- Drives the fine screws of a fibre splicer from small geared steppers.
- Datum: front face of the motor plate. The motor shaft stands out to 7 mm, is 3 mm in diameter and has a flat 1.0 mm from its axis.
- The gearbox must not be loaded endwise when the pinion is fitted.
- Two motor screw heads, 3.2 mm across, sit 4.5 mm from the shaft's axis and rise to 1.9 mm.
- Mating gear: acetal, 26 teeth, module 0.5, 20 degrees, 10 mm centre distance. It is 2.5 mm wide and sits at 3.75 to 6.25 mm, but moves 1.5 mm either way along its axis as the screw turns.
- Tooth load under 0.5 N, turning both ways, no lubrication by the user.
- Needed: 18,000 a year.

A centre distance of 10 mm at module 0.5 means 40 teeth in all, so the pinion has 14. The gear wanders from 2.25 to 7.75 mm above the plate. I make the pinion 5.5 mm wide and set it from 2.5 to 8 mm: that clears the screw heads by 0.6 mm, and at the worst end 2.25 of the gear's 2.5 mm still mesh.

The bore is a D of 3.1 mm, so it slips onto the shaft without force and the flat carries the torque. That fit doesn't hold it lengthwise, and the gear drags on its teeth as it wanders, so the pinion must be glued. The bore runs 1 mm past the shaft's end: a drop of epoxy goes in there, far from the gearbox, and the pinion is held 0.6 mm off the screw heads until it sets. Between bore and tooth roots 1.3 mm of wall remains.

The load is tiny and the number large, so it is injection moulded. I choose PA6, because nylon runs better against acetal than acetal against itself. The teeth are thinned to leave 0.08 mm of backlash in the pair.

The part in CadQuery (millimetres):

```python
"""Pinion. z = 0 is its end toward the motor, 2.5 mm in front of the motor plate's front face."""

import math
import cadquery as cq

MODULE = 0.5
PINION_TEETH = 14
BACKLASH = 0.08
PINION_W = 5.5


def gear_sketch(teeth, phase=0):
    """Involute teeth of 20 degrees."""
    pitch = MODULE * teeth / 2
    base, tip, root = pitch * math.cos(math.radians(20)), pitch + MODULE, pitch - 1.25 * MODULE

    def involute(r):
        a = math.acos(min(base / r, 1))
        return math.tan(a) - a

    def half(r):
        return (math.pi * MODULE - BACKLASH) / (4 * pitch) + involute(pitch) - involute(r)

    def at(k, r, s):
        a = 2 * math.pi * (k + phase) / teeth + s * half(r)
        return (r * math.cos(a), r * math.sin(a))

    sketch = cq.Workplane("XY").moveTo(*at(0, root, -1))
    for k in range(teeth):
        if k:
            sketch = sketch.lineTo(*at(k, root, -1))
        sketch = (
            sketch.lineTo(*at(k, base, -1))
            .threePointArc(at(k, (base + tip) / 2, -1), at(k, tip, -1))
            .lineTo(*at(k, tip, 1))
            .threePointArc(at(k, (base + tip) / 2, 1), at(k, base, 1))
            .lineTo(*at(k, root, 1))
        )
    return sketch.close()


def d_shaft(d):
    flat = d / 2 - 0.5
    x = math.sqrt((d / 2) ** 2 - flat**2)
    return cq.Workplane("XY").moveTo(-x, flat).threePointArc((0, -d / 2), (x, flat)).close()


result = (
    gear_sketch(PINION_TEETH, 0.5)
    .extrude(PINION_W)
    .cut(d_shaft(3.1).extrude(PINION_W))  # slips on: the gearbox bears no pressing
)
```
